- A cover on the front of a mobile robot. It hides two sensor leads between a shelf and the hole where they enter the body.
- Datum: x forward from the front panel, z up from the shelf's top, y from the centreline to the robot's right.
- Panel: 36 mm lead hole at z 138; M4 nuts at y ±36, z 93.
- Shelf: M4 nuts at x 34, y ±36.
- Scanner lead: arrives from the front through a 20 mm hole at y 0, z 26, in a bracket whose rear face is at x 58.
- Camera lead: arrives from the +y side at about x 34, z 120. Its plug must pass.
- Room: y from -47 to +54, z up to 240, less the M4 screw heads that stand 2.2 mm off the panel at y 48, z 127, 158 and 189, and at y ±40, z 224.
- Load: knocks and the leads' weight.
- Indoors. Yearly need: 30.

The cover needs an open back and bottom, a closed front, and lugs in two planes. Folded sheet would take several bends and joints. At 30 a year printed PA12 gives it in one piece without a tool, and paint finishes it.

It is a 3 mm shell, 56 mm deep, so it clears the bracket by 2 mm, and 183 mm high, well above the panel's lead hole. Inside it is 52 mm wide, which takes the 36 mm hole with room to bend the leads.

Ears 4 mm thick meet the panel's nuts, and a 3 mm foot meets the shelf's; both are 86 mm wide and stay within the room. A 26 mm hole in front leaves 3 mm all round the bracket's hole. A 20 mm hole in the side passes the camera's plug. Front and top stand 1.5 mm over the sides as a hood.

The model, in OpenSCAD:

```openscad
// Nose column. It covers the sensors' leads on their way into the body.
// Here forward is -x: the panel's face is x = -336 and the shelf's top is z = 124. y is as in the brief.

$fn = 96;
eps = 0.01;

SIDES = [-1, 1];
CLEAR = 4.5;  // M4, ISO 273 medium

TUB_X = 336;
SHELF_TOP = 124;
COLUMN_D = 56;
COLUMN_Y = 29;
COLUMN_TOP = 307;
COLUMN_WALL = 3;
COLUMN_EAR_Y = 36;
COLUMN_EAR_Z = 217;
NOSE_CABLE_Z = 262;

COLUMN_LIP = 1.5;
COLUMN_BEND = 22;

EAR_T = 4;
EAR_H = 24;
EAR_R = 4;
FOOT_D = 44;

front = -TUB_X - COLUMN_D;
w = COLUMN_WALL;
ear_end = COLUMN_EAR_Y + 7;
bolt_x = -TUB_X - 34;

// Extrudes an outline drawn in x and z, from y0 to y1.
module across(y0, y1) {
    translate([0, y1, 0])
        rotate([90, 0, 0])
            linear_extrude(y1 - y0)
                children();
}

// The column from the side, set in from its front and top, and run past its open back and bottom.
module side(inset = 0, over = 0) {
    r = COLUMN_BEND - inset;
    x = front + inset;
    z = COLUMN_TOP - inset;
    polygon([
        [x, SHELF_TOP - over],
        [-TUB_X + over, SHELF_TOP - over],
        [-TUB_X + over, z],
        for (a = [90 : 360 / $fn : 180]) [x + r + r * cos(a), z - r + r * sin(a)]
    ]);
}

module inside() {
    side(w, eps);
}

// The front and top stand proud of the sides by a lip.
module shell() {
    difference() {
        across(-COLUMN_Y - COLUMN_LIP, COLUMN_Y + COLUMN_LIP) side();
        across(-COLUMN_Y - COLUMN_LIP - eps, -COLUMN_Y) inside();
        across(COLUMN_Y, COLUMN_Y + COLUMN_LIP + eps) inside();
    }
}

module ears() {
    translate([-TUB_X - EAR_T, 0, COLUMN_EAR_Z])
        rotate([90, 0, 90])
            linear_extrude(EAR_T)
                offset(r = EAR_R)
                    square([2 * (ear_end - EAR_R), EAR_H - 2 * EAR_R], center = true);
}

module foot() {
    translate([0, 0, SHELF_TOP])
        linear_extrude(w)
            hull() {
                for (s = SIDES)
                    translate([-TUB_X - FOOT_D + EAR_R, s * (ear_end - EAR_R)])
                        circle(EAR_R);
                translate([-TUB_X - EAR_T, -ear_end])
                    square([EAR_T, 2 * ear_end]);
            }
}

module column_nuts() {
    for (s = SIDES)
        translate([-TUB_X - EAR_T - eps, s * COLUMN_EAR_Y, COLUMN_EAR_Z])
            rotate([0, 90, 0])
                cylinder(d = CLEAR, h = EAR_T + 2 * eps);
}

module column_bolts() {
    for (s = SIDES)
        translate([bolt_x, s * COLUMN_EAR_Y, SHELF_TOP - eps])
            cylinder(d = CLEAR, h = w + 2 * eps);
}

module cable_holes() {
    translate([front - eps, 0, SHELF_TOP + 26])
        rotate([0, 90, 0])
            cylinder(d = 26, h = w + 2 * eps);
    translate([bolt_x, COLUMN_Y + eps, NOSE_CABLE_Z - 18])
        rotate([90, 0, 0])
            cylinder(d = 20, h = w + 2 * eps);
}

difference() {
    union() {
        shell();
        ears();
        foot();
    }
    across(w - COLUMN_Y, COLUMN_Y - w) inside();
    column_nuts();
    column_bolts();
    cable_holes();
}
```
